In a switchboard's cable compartment, heavy single-core cables rise from the floor and must be held on their way to the terminals. This part crosses the compartment and carries their cleats.

- It is welded to two level steel flanges, each 25 mm wide, with a gap of 358 to 362 mm between them.
- Cables pass on both sides of it, with centres 80 to 110 mm apart across the part.
- Where the current is highest, 1,250 A a phase, two of these parts lie 150 mm apart on the same flanges, with one phase's cables between them.
- Cleats are held by screws of 6 to 6.3 mm. The fitter chooses their places on site, in steps of 20 mm.
- Worst load: a short circuit pushes one phase's cables sideways with 7 kN for some milliseconds, 85 mm from the middle of one flange. The cables' weight is small beside this.
- Indoor, dry.
- 1,400 a year.

The push is horizontal, so the section must be stiff sideways. A tube lying on its broad side does that: 50 × 25 × 3 mm, of stainless steel 1.4301. Its narrow sides also give each row of cables a vertical face for the cleats, 15 mm from the nearest cables' centres.

At 404 mm long it laps at least 20 mm onto each flange for the weld, which takes a 309L filler between stainless and plain steel. Each narrow side has 17 holes of 7 mm at 20 mm pitch, so a cleat fits wherever a cable comes up. They lie at mid-height, where a 12 mm washer finds 13 mm of flat between the tube's round corners. The cleats are bolted through both sides, so their M6 screws must be 50 mm longer than on a plate; cleats that face each other can share them. The broad sides have 5 mm holes at the same pitch.

Taken as simply supported, the rail sees 7,000 × 85 × 302 / 387 = 464,000 N·mm. Through the cleat holes the section has about 3,540 mm³, which gives 131 N/mm². 1.4301 yields above 190, and the welded ends help, so no set is expected after a full fault; that has to be confirmed by test. A channel folded from 2 mm DC01 would see 210 N/mm², within the range where it yields, 140 to 280. A tube laser cuts ends and holes, and needs no tooling of its own.

That channel would be cheaper, but it fails in two more ways. Cleats 15 mm up its legs pull 11 mm from the bend, which puts 7,000 × 11 = 77,000 N·mm on it; the 100 mm or so of leg round a cleat yields at 100 × 2² / 4 × 280 = 28,000 at most, so a full fault folds the leg open. And where two rails lie side by side, they and the flanges close a steel ring round a single phase, which its current heats.

The tube has no free leg to fold. A cleat's pull reaches the far side through the screw's washer, which leaves 3.5 mm of wall to each broad side. Even if one screw takes it all, half the pull puts 3,500 × 3.5 = 12,250 N·mm on that strip. The strip has to bend at both its edges, so the 20 mm or so of it beside a washer yields at 2 × 20 × 3² / 4 × 190 = 17,100. And as 1.4301 isn't magnetic, the ring round the phase is broken.

The model, in CadQuery:

```python
"""Cable rail. Spans a cable compartment: the cables' cleats are bolted through its narrow sides.

Drawn hanging: the broad face that is welded to the flanges lies on z = 0.
"""

import cadquery as cq

GRID = 20
GRID_HOLE = 5
TUBE_W, TUBE_H, WALL = 50, 25, 3  # stainless steel 1.4301: two rails must not close a magnetic ring round a phase
CLEAR_6_3 = 7
CABLE_RAIL_L = 404
CABLE_CLEAT_HOLE = TUBE_H / 2  # washers need the flat between the round corners


def block(length, width, height, radius):
    """A block about the tube's middle line, with its long edges rounded."""
    return (
        cq.Workplane("XY", origin=(0, 0, -TUBE_H / 2))
        .box(length, width, height)
        .edges("|X")
        .fillet(radius)
    )


def drill(diameter, points, plane="XY", depth=30):
    """Holes that reach depth to both sides of a plane."""
    return cq.Workplane(plane).pushPoints(points).circle(diameter / 2).extrude(depth, both=True)


count = CABLE_RAIL_L // (2 * GRID) - 2
grid = [k * GRID for k in range(-count, count + 1)]

result = (
    block(CABLE_RAIL_L, TUBE_W, TUBE_H, 2 * WALL)
    .cut(block(CABLE_RAIL_L, TUBE_W - 2 * WALL, TUBE_H - 2 * WALL, WALL))
    .cut(drill(GRID_HOLE, [(x, 0) for x in grid]))
    .cut(drill(CLEAR_6_3, [(x, -CABLE_CLEAT_HOLE) for x in grid], "XZ"))
)
```
